This small fitting sits on the upper end of a drone's 4 mm carbon antenna mast and carries a round antenna of about 25 g, whose compass must keep pointing ahead. The antenna's underside is the datum: it is flat over a 40 mm circle and has two pegs, 2.9 mm thick at the root and 1.8 mm long, one on the mast's axis and one 8 mm ahead of it, and it is to be cemented on. Expect about 1 N sideways in a hard landing, and 4,000 fittings a year.

A disc with a socket under it is a plain turned shape, so it comes off the lathe in 6061-T6, and only the outer peg's hole is drilled afterwards in a jig.

The disc is 24 mm across and 2 mm thick. That gives the cement a good area on the antenna's flat underside and leaves 2.5 mm of metal outside the peg hole 8 mm from the axis. Both peg holes are 3 mm. Two pegs fix the antenna's direction, which a single one on the axis could not.

The socket is 8 mm thick, with a 4.1 mm bore that takes 7 mm of the rod and leaves room for adhesive. The bore stops 3 mm short of the disc's face, so the rod's end never touches the 1.8 mm peg.

The model, in CadQuery:

```python
"""Mast head."""

import cadquery as cq

MAST_BORE = 4.1
MAST_SOCKET_D, MAST_HEAD_D, MAST_HEAD_T, MAST_HEAD_H, MAST_HEAD_FLOOR = 8, 24, 2, 10, 3
PUCK_PEG_HOLE = 3
PUCK_PEG_Y = 8


def section(*points):
    """Half the section of a round piece, as (radius, z) corners."""
    return cq.Workplane("XZ").polyline(points).close()


def make_mast_head():
    """It is fitted with its disc, at z = 0, uppermost."""
    disc, socket, bore, peg = MAST_HEAD_D / 2, MAST_SOCKET_D / 2, MAST_BORE / 2, PUCK_PEG_HOLE / 2
    return (
        section((peg, 0), (disc, 0), (disc, MAST_HEAD_T), (socket, MAST_HEAD_T + 1), (socket, MAST_HEAD_H - 0.5), (socket - 0.5, MAST_HEAD_H),
                (bore, MAST_HEAD_H), (bore, MAST_HEAD_FLOOR), (peg, MAST_HEAD_FLOOR - 0.2))
        .revolve(360, (0, 0), (0, 1))
        .copyWorkplane(cq.Workplane("XY", origin=(0, 0, MAST_HEAD_H)))
        .pushPoints([(0, -PUCK_PEG_Y)])
        .hole(PUCK_PEG_HOLE)
    )


result = make_mast_head()
```
